- Passes the thrust of a setting screw into the end of a piezo stack, so that the ceramic is neither bent nor pulled.
- One side: the stack's flat end, 5 × 5 mm, brittle.
- Other side: the screw's hardened crown, radius 5 mm, on the stack's axis. Its tip stands 2 mm from the ceramic. From 2.6 mm off the axis, a flat shoulder lies 0.7 mm behind the tip.
- Force: 430 N steady, 750 N when the stage is knocked. The screw turns under the steady load while the zero is set.
- The contact stays dry, and must be able to part under an overload.
- Free width round the axis: 8 mm.
- Dry room air, 1,600 a year.

The contact pressure settles this part. On a flat face, a 5 mm crown at 750 N would press with about 4,000 MPa, which would dent 17-4PH even when aged. A cup of 5.5 mm radius raises the effective radius to 1 / (1/5 - 1/5.5) = 55 mm, and the peak falls to about 820 MPa. 17-4PH aged to 42 HRC bears that and does not rust. But the screw is of the same steel, and while the zero is set it turns dry in the cup under 430 N, at a peak of about 680 MPa. Bare 17-4PH galls on itself well below 100 MPa, so a bare cup would be scored and the screw would bind. The cup therefore has a 2 µm coat of diamond-like carbon, which keeps steel off steel and slides dry.

The cup also centres the cap on the crown, yet lets it rock and lift off. It is 0.4 mm deep, so its rim stays 0.3 mm clear of the screw's shoulder.

A 7 mm disc covers the square end almost to its corners and fits the 8 mm room. At the middle it is 2 mm thick, to spread the force before it reaches the ceramic.

It is turned from bar and aged; then the face that is bonded to the ceramic is ground flat and the cup polished. The coat comes last, with the ground face masked so that the adhesive holds on bare steel.

CAD program (CadQuery, mm):

```python
"""Stack cap."""

import cadquery as cq

CAP_D, CAP_T, CUP_R, CUP_DEPTH = 7, 2, 5.5, 0.4

# Polished, then coated with 2 um of diamond-like carbon, because the screw turns in it dry
cup = cq.Workplane("XY").sphere(CUP_R).translate((0, 0, CUP_R))

cap = (
    cq.Workplane("XY", origin=(0, 0, -CAP_T))
    .circle(CAP_D / 2)
    .extrude(CAP_T + CUP_DEPTH)
    .cut(cup)
)

result = cap
```
